A bought ball plunger gives a rotary tray its stops. This part holds the plunger beside the fixed collar under the tray. Datum: the collar's axis and the underside of its head.

- Collar head: 110 mm diameter, from 0 to 23 mm high, weldable steel.
- Plunger: M16 x 2, 33 mm long, upright, 90 mm from the axis. Its nose must be adjustable around +23.5.
- A lock nut, 24 mm across flats and 8 mm high, tightens from below.
- A ring turns overhead at +24.
- Forces at the nose: 110 N downwards and about 120 N sideways.
- Coolant and chips fall nearby.
- The yearly number is 1,000.

A flat plate is enough. The plunger's 110 N acts 35 mm from the collar's head and bends the plate with 3.9 Nm. At 32 x 12 mm that is 5 MPa, so strength does not set the thickness. The thread does: 12 mm gives the plunger six full turns to hold it upright against the sideways push.

The plate is laser-cut from S235. Its inner end is a hollow arc of 55 mm radius that fits the collar's head for welding. The outer end is round, with a 16 mm radius about the plunger's axis, which leaves 8 mm of steel round the thread and a full seat for the lock nut.

Welding could shift a finished thread. The hole is therefore drilled and tapped afterwards, with the lug on the collar, at 90 mm from the axis. Zinc plating then protects both together.

CAD program (OpenSCAD, mm):

```openscad
// Plunger lug.

$fn = 192;

INDEX_R = 90;
HEAD_D = 110;
LUG_W = 32;
LUG_T = 12;
PLUNGER_D = 16;

eps = 0.01;

module slot(length, width) {
    hull()
        for (x = [0, length])
            translate([x, 0])
                circle(d = width);
}

difference() {
    linear_extrude(height = LUG_T)
        difference() {
            slot(INDEX_R, LUG_W);
            circle(d = HEAD_D);
        }
    translate([INDEX_R, 0, -eps])
        cylinder(d = PLUNGER_D, h = LUG_T + 2 * eps);  // M16 x 2, ISO 261
}
```
